A toy robot shuffles on four small wheels that turn forward only. Design the core that carries the tyre. Distances along the axle are from the wheel's middle, positive toward the outside of the foot.

- Turns on a loose 2 mm steel axle.
- The foot's bearing blocks stand at −8.3 and +8.3 mm.
- The elastic tyre is 13 mm outside, 10 mm wide and 8.1 mm in bore before fitting. It sits from −5 to +5 mm and must not slip or creep outward.
- Locking: a fixed tooth, 0.8 mm high at its tip, lies beyond +5.3 mm. Its tip is 5.95 mm from the axle while the wheel runs and 4.75 mm when the foot is pushed back. It must then hold 5 N within about 4 mm of rolling.
- Carpet fluff and dust are likely.
- 400,000 a year.

Ten ratchet teeth answer the locking demand: the tyre's circumference is 13π = 41 mm, so the wheel turns back at most 4.1 mm before a gap reaches the fixed tooth. The teeth are 5.6 mm in radius with roots at 4.5 mm. They miss the fixed tooth by 0.35 mm when free and overlap it by 0.85 mm when locked. They also stay 0.9 mm inside the tyre's tread, clear of the floor.

The ratchet fills the outer 3 mm of a core 16 mm long, and its tips serve as the shoulder that stops the tyre moving outward. The seat is about 8.6 mm across, half a millimetre more than the tyre's bore, so the tyre grips by its own stretch.

I mould the core in acetal, which runs on steel without grease that would hold dust. The bore is 2.15 mm at the ratchet end and opens to about 2.45 mm at the other, so the long core pin draws out easily.

The model, in build123d:

```python
"""Roller."""

import math
from build123d import *

DRAFT = math.tan(math.radians(0.8))  # default of slab and peg; the ratchet and the bore set their own


def polar(radius, angle, about=(0, 0)):
    return about[0] + radius * math.cos(math.radians(angle)), about[1] + radius * math.sin(math.radians(angle))


PIN_BORE = 2.15
ROLLER_W = 16
RATCHET_R = 5.6
RATCHET_W = 3
RATCHET_TEETH = 10
TYRE_SEAT = 8.6


def outline(corners, inset=0.0):
    """A closed polygon through corners (x, y) or (x, y, radius), moved inward by inset."""
    if sum(a[0] * b[1] - b[0] * a[1] for a, b in zip(corners, [*corners[1:], corners[0]])) < 0:
        corners = corners[::-1]
    spots, turns = [Vector(c[0], c[1]) for c in corners], []
    for k, c in enumerate(corners):
        a, b = (spots[k] - spots[k - 1]).normalized(), (spots[(k + 1) % len(spots)] - spots[k]).normalized()
        bend, mitre = math.atan2(a.cross(b).Z, a.dot(b)), Vector(-a.Y - b.Y, a.X + b.X) / (1 + a.dot(b))
        tip = spots[k] + mitre * inset
        if len(c) > 2 and c[2]:
            r = max(c[2] - math.copysign(1, bend) * inset, 0.15)
            back = r * math.tan(abs(bend) / 2)
            turns.append((tip - a * back, tip + (b - a).normalized() * r * (1 / math.cos(bend / 2) - 1), tip + b * back))
        else:
            turns.append((tip,))
    edges = []
    for here, there in zip(turns, [*turns[1:], turns[0]]):
        edges += [Edge.make_three_point_arc(*here)] if len(here) > 1 else []
        edges.append(Edge.make_line(here[-1], there[0]))
    return Wire(edges)


def slab(corners, z0, z1, inset=0.0, draft=DRAFT, edge=0.0, form=outline):
    """An outline extruded from z0 to z1. It narrows on the way by draft; edge rounds its far rim."""
    solid = Solid.make_loft([Pos(0, 0, z) * form(corners, inset + draft * abs(z - z0)) for z in (z0, z1)], ruled=True)
    return solid.fillet(edge, solid.faces().sort_by(Axis.Z)[-(z1 > z0)].edges()) if edge else solid


def peg(at, d, z0, z1, draft=DRAFT):
    """A round boss or hole that is d across at z0 and narrows toward z1; a negative draft widens it."""
    base, h = Plane((at[0], at[1], z0), z_dir=(0, 0, z1 - z0)), abs(z1 - z0)
    return Solid.make_cone(d / 2, d / 2 - draft * h, h, base) if draft else Solid.make_cylinder(d / 2, h, base)


def turned(profile, at=(0, 0)):
    """A profile (r, z) or (r, z, corner radius) revolved about Z."""
    return Pos(at[0], at[1]) * Solid.revolve(Plane.XZ * Face(outline(profile)), 360, Axis.Z)


def bore(d, z0, z1, lead=0.25):
    """A straight bore with a lead-in at both ends."""
    return turned([(0, z0), (d / 2 + lead, z0), (d / 2, z0 + lead), (d / 2, z1 - lead), (d / 2 + lead, z1), (0, z1)])


half, pitch = ROLLER_W / 2, 360 / RATCHET_TEETH
ratchet = [polar(r, pitch * (k + 0.5 + t)) for k in range(RATCHET_TEETH) for r, t in ((4.5, -0.24), (RATCHET_R, -0.13), (RATCHET_R, 0.13), (4.5, 0.24))]
with BuildPart() as roller:
    add(slab(ratchet, half - RATCHET_W, half, draft=0))
    add(turned([(0, -half), (TYRE_SEAT / 2 - 0.6, -half), (TYRE_SEAT / 2 - 0.06, 0.8 - half), (TYRE_SEAT / 2 + 0.06, half - RATCHET_W), (0, half - RATCHET_W)]))
    add([bore(PIN_BORE, -half, half), peg((0, 0), PIN_BORE + 0.3, -half, half - 1, 0.01)], mode=Mode.SUBTRACT)

result = roller.part
```
